The propeller on the right wing of a twin-motor drone turns so that its drag would loosen an ordinary nut. We need the nut that holds it, which is also the foremost point of the drive.

The stud is M6 x 1, left-hand, and stands 18 mm out of the propeller's seat, with thread on its last 10 mm. The hub takes 9 mm of it and a steel washer, 12 mm in diameter, another 1.6 mm. Peak torque is 0.4 N m and thrust 22 N, at 11,500 rpm.

The aircraft lands on its belly in grass, so nothing may catch or cut. Users change propellers in the field with a plain pin as their only tool. Need: 1,000 a year. Keep it light and true-running.

At 11,500 rpm the nut must run true, so it is turned from bar, in aluminium 6061-T6 for low weight, and anodised black.

Past hub and washer, 18 − 10.6 = 7.4 mm of stud remains. The left-hand M6 thread is 9 mm deep and its core hole 11 mm, so the nut clamps before the stud reaches the bottom. To drive 0.4 N m by friction on both faces of the hub, at a radius of 5 mm and a coefficient of 0.2, it must clamp with 0.4 / (2 × 0.2 × 0.005) = 200 N. More than six turns of M6 hold that easily.

The outside is 14 mm in diameter, enough to cover the washer, and 21 mm long. From 9 mm up it tapers, and a 4.5 mm radius rounds the tip, so grass slides off. There are no flats to catch. A 2.5 mm cross hole at 15 mm takes the pin; it lies 2.7 mm beyond the core hole, in solid metal.

The left motor's nut has the same shape and colour but a right-hand thread. Without a mark, a user could turn this one the wrong way or force it onto the wrong stud. So after anodising it is laser-marked through the black on the straight 9 mm: "RIGHT WING", and below that "LH" with an arrow for tightening, anticlockwise seen from the tip. "LH" alone could be taken for the left motor. Two lines 3 mm high, 1 mm apart, take 7 of the 9 mm; the longer, about 24 mm, fits the girth of 44 mm. The marks leave the surface smooth, so grass still slides off.

The part in FreeCAD (millimetres):

```python
"""Left-hand spinner nut."""

import math

import FreeCAD as App
import Part
from FreeCAD import Vector

TAP_RUN_OUT = 2
STUD_D = 6
SPINNER_D = 14
SPINNER_L = 21
SPINNER_TIP = (10, 4.5)
SPINNER_THREAD = 9  # also the straight outside, laser-marked "RIGHT WING", "LH" and a tightening arrow after anodising
TOMMY_D = 2.5
TOMMY_H = 15


def spinner_profile():
    tip_r, round_r = SPINNER_TIP[0] / 2, SPINNER_TIP[1]
    lean = math.atan2(SPINNER_D / 2 - tip_r, SPINNER_L - SPINNER_THREAD)
    centre = Vector(tip_r - round_r * math.tan((math.pi / 2 - lean) / 2), 0, SPINNER_L - round_r)
    start, middle, end = [
        centre + Vector(round_r * math.cos(a), 0, round_r * math.sin(a))
        for a in (lean, (lean + math.pi / 2) / 2, math.pi / 2)
    ]
    outside = Part.makePolygon([
        end,
        Vector(0, 0, SPINNER_L),
        Vector(0, 0, 0),
        Vector(SPINNER_D / 2, 0, 0),
        Vector(SPINNER_D / 2, 0, SPINNER_THREAD),
        start,
    ])
    tip = Part.Arc(start, middle, end).toShape()
    return Part.Face(Part.Wire(outside.Edges + [tip]))


nut = spinner_profile().revolve(Vector(0, 0, 0), Vector(0, 0, 1), 360)
nut = nut.cut(Part.makeCylinder(STUD_D / 2, SPINNER_THREAD))
nut = nut.cut(Part.makeCylinder((STUD_D - 1) / 2, SPINNER_THREAD + TAP_RUN_OUT))
nut = nut.cut(Part.makeCylinder(TOMMY_D / 2, 2 * SPINNER_D, Vector(-SPINNER_D, 0, TOMMY_H), Vector(1, 0, 0)))  # for a tommy bar

result = nut
Part.show(result)
```
